The fan of a robot vacuum turns at 56,000 rpm and blows through a duct to a grille in the side of the robot, and this part takes the edge off the noise there. The air leaves the fan through 270 mm² and reaches the part in the duct's mouth, which is about 36 mm wide and 50.5 mm high inside, just behind the grille's nine slots of 28.5 × 3 mm. The air is warm and already filtered. The part must cost the fan little pressure and stay put in the stream; 30,000 are needed each year.

Air has to go through this part, so it is open-cell foam; closed cells would block the duct. A plain block, cut from sheet on a steel-rule die, needs no tool worth naming.

It fills the whole mouth, 36 × 50.5 mm or about 1,800 mm². That is 6.7 times the fan's outlet, so the air passes the foam at some 15% of its first speed on average, which keeps the loss down. But the outlet ends only about 24 mm before the foam, too near for the jet to spread evenly; where it strikes, the air is much faster, so the loss of pressure is still to be measured on the fan. A smaller block would leave a gap, through which both air and noise would take the short way.

It is only 4 mm thick. That damps the high whine more than low tones, and it keeps the resistance down; how much noise it takes away is still to be measured. The block is glued into the duct's mouth, and its soft edges give where the duct narrows. The corners are rounded to 1 mm.

The part in CadQuery (millimetres):

```python
"""Muffler."""

import cadquery as cq

BED_Z = 23
DUCT_WALL = 1.8
EXHAUST_TOP_Z = 75.3

MUFFLER_SIZE = (36, EXHAUST_TOP_Z - DUCT_WALL - BED_Z, 4)
size = MUFFLER_SIZE
r = 1

result = (
    cq.Workplane("XY")
    .box(*size, centered=(True, True, False))
    .edges("|Z")
    .fillet(r)
)
```
